A steel sleeve in a robot's head turns in ball bearings at up to 250 rpm. The lower bearing, 35 x 47 x 7 mm, has to be held on the sleeve from below, and that is your part's job.

The sleeve's end carries an M35 x 1.5 thread, 7 mm long, and the bearing's inner ring begins 8 mm from that end. The sleeve has no shoulder behind this ring: a push on it from below goes through the balls into the head, and comes back to the sleeve through the upper bearing. The ring's face is 38.8 mm across; beyond it lies the seal, which stands still and must not be touched. All this happens inside the head's 47 mm bore, whose mouth is 1 mm below the sleeve's end. Nothing may stick out of the bore, and the fitter can reach in only from below. The sleeve passes up to 5 Nm to a spindle, and axial forces are small. It must not work loose. 300 a year.

An ordinary slotted nut needs room beside it for a hook spanner, and a 47 mm bore leaves none. This is therefore a plain ring, turned from 42CrMo4, with four 3 mm holes in its lower face for a pin socket. They are 4 mm deep, on a 41 mm circle, between thread and rim.

The ring is 46 mm across, which leaves 0.5 mm all round in the bore, and 8 mm high, so it ends level with the sleeve and 1 mm inside the bore's mouth.

Its last millimetre is stepped down to 38.5 mm. That nose presses on the inner ring alone and keeps the rest of the nut 1 mm off the seal. The M35 x 1.5 thread runs right through and is secured with threadlocker, since there is no room for a locking washer. The nut is turned only until the bearings' play is gone, and left there while the threadlocker sets: tightened like an ordinary nut, it would dent the races. The pin holes are drilled in a jig.

The part in build123d (millimetres):

```python
"""Spline locknut."""

import math
from typing import NamedTuple
from build123d import *

EDGE = 0.5  # lead-in chamfer; all other edges are broken by hand and drawn sharp
UP = (0, 0, 1)
PITCH = {3: 0.5, 4: 0.7, 5: 0.8, 6: 1, 8: 1.25, 9.73: 0.907, 10: 1.5, 16: 2}


class Holes(NamedTuple):
    """Like holes. kind: drilled, tapped, reamed, bored or milled; head: a counterbore (diameter, depth); sink: a countersink's diameter."""
    at: list
    way: tuple
    d: float
    depth: float
    kind: str = "drilled"
    through: bool = False
    head: tuple = None
    sink: float = 0


class Turned(NamedTuple):
    """Corners (diameter, z[, fillet]) of the outside and of the bore, from the lower end up; threads: (male, d, pitch, from, to)."""
    outside: list
    inside: list = []
    threads: list = []

    @property
    def length(self):
        return self.outside[-1][1]


def polar(r, angle):
    return r * math.cos(math.radians(angle)), r * math.sin(math.radians(angle))


def circle_of(d, count, z, start=0, centre=(0, 0)):
    return [(centre[0] + x, centre[1] + y, z) for x, y in (polar(d / 2, start + 360 * k / count) for k in range(count))]


def steps(*rows, start=0):
    """Corners of a stepped shaft or bore from (diameter, up to z)."""
    return [corner for (d, z), low in zip(rows, [start] + [z for _, z in rows]) for corner in ((d, low), (d, z))]


SPLINE_LOCKNUT = Turned(steps((46, 7), (38.5, 8)), steps((35, 8)), [(False, 35, 1.5, 0, 8)])  # a ring nut: a slotted one has no room in the bearing's bore
SPLINE_LOCKNUT_HOLES = Holes(circle_of(41, 4, 0), UP, 3, 4)  # for a pin socket


def eased(corners, material_left, chamfer=EDGE):
    """A turned contour as points (r, z) or (r, z, point on the arc before it), with its outside corners chamfered and its fillets drawn."""
    points = [Vector(c[0] / 2, c[1]) for c in corners]
    before = Vector(points[0].X + (-9 if material_left else 9), points[0].Y)
    after = Vector(points[-1].X + (-9 if material_left else 9), points[-1].Y)
    out = []
    for corner, a, p, b in zip(corners, [before] + points, points, points[1:] + [after]):
        come, go = (p - a).normalized(), (b - p).normalized()
        turn = math.atan2(come.cross(go).Z, come.dot(go))
        if len(corner) > 2:
            back = corner[2] * math.tan(abs(turn) / 2)
            middle = p + (go - come).normalized() * corner[2] * (1 / math.cos(turn / 2) - 1)
            out += [tuple(p - come * back)[:2], (*tuple(p + go * back)[:2], tuple(middle)[:2])]
        elif turn * (1 if material_left else -1) > 1.5:
            back = min(chamfer, round(min((p - a).length, (b - p).length) * 0.3, 1))
            out += [tuple(p - come * back)[:2], tuple(p + go * back)[:2]] if back else [tuple(p)[:2]]
        else:
            out.append(tuple(p)[:2])
    return out


def contours(piece, chamfer=EDGE):
    """Outside and bore of a turned piece; a thin wall takes smaller chamfers."""
    if piece.inside:
        chamfer = min(chamfer, round(min(piece.outside[k][0] - piece.inside[k][0] for k in (0, -1)) / 8, 1))
    return eased(piece.outside, True, chamfer), eased(piece.inside, False, chamfer) if piece.inside else [(0, piece.outside[0][1]), (0, piece.length)]


def section(piece, chamfer=EDGE):
    outside, inside = contours(piece, chamfer)
    with BuildSketch(Plane.XZ) as sketch:
        with BuildLine():
            for points in (outside, inside):
                for a, b in zip(points, points[1:]):
                    ThreePointArc(a[:2], b[2], b[:2]) if len(b) > 2 else Line(a[:2], b)
            for end in (0, -1):
                Line(outside[end], inside[end])
        make_face()
    return sketch.sketch


def half_section(*points):
    """A polygon of (r, z) to revolve."""
    with BuildSketch(Plane.XZ) as sketch:
        with BuildLine():
            Polyline(*points, close=True)
        make_face()
    return sketch.sketch


def core_diameter(holes):
    return round(holes.d - PITCH[holes.d] + 0.01, 1) if holes.kind == "tapped" else round(holes.d - 0.2, 1) if holes.kind == "reamed" else holes.d


def core_depth(holes):
    return holes.depth + (0 if holes.through else 2 * PITCH[holes.d] if holes.kind == "tapped" else 1 if holes.kind == "reamed" else 0)


def drill(*sets):
    """Cuts holes in the piece that is being built."""
    for holes in sets:
        r, core, end = holes.d / 2, core_diameter(holes) / 2, holes.depth + holes.through * 0.5 * (holes.way[2] == 0)
        lead = EDGE if holes.kind in ("bored", "milled") else 0.3 if holes.kind == "reamed" else 0
        mouth = [(holes.head[0] / 2, 0), (holes.head[0] / 2, holes.head[1]), (r, holes.head[1])] if holes.head else \
            [(holes.sink / 2, 0), (r, holes.sink / 2 - r)] if holes.sink else [(r + lead, 0), (r, lead)] if lead else [(r, 0)]
        if holes.through or holes.kind in ("bored", "milled"):
            foot = [(r, end), (0, end)]
        else:
            foot = [(r, end)] + [(core, end), (core, core_depth(holes))] * (core < r) + [(0, core_depth(holes) + core * math.tan(math.radians(20)))]
        tool = Solid.revolve(half_section((0, 0), *mouth, *foot).face(), 360, Axis.Z)
        add([Plane(p, z_dir=holes.way) * tool for p in holes.at], mode=Mode.SUBTRACT)


with BuildPart() as part:
    revolve(section(SPLINE_LOCKNUT), Axis.Z)
    drill(SPLINE_LOCKNUT_HOLES)

result = part.part
```
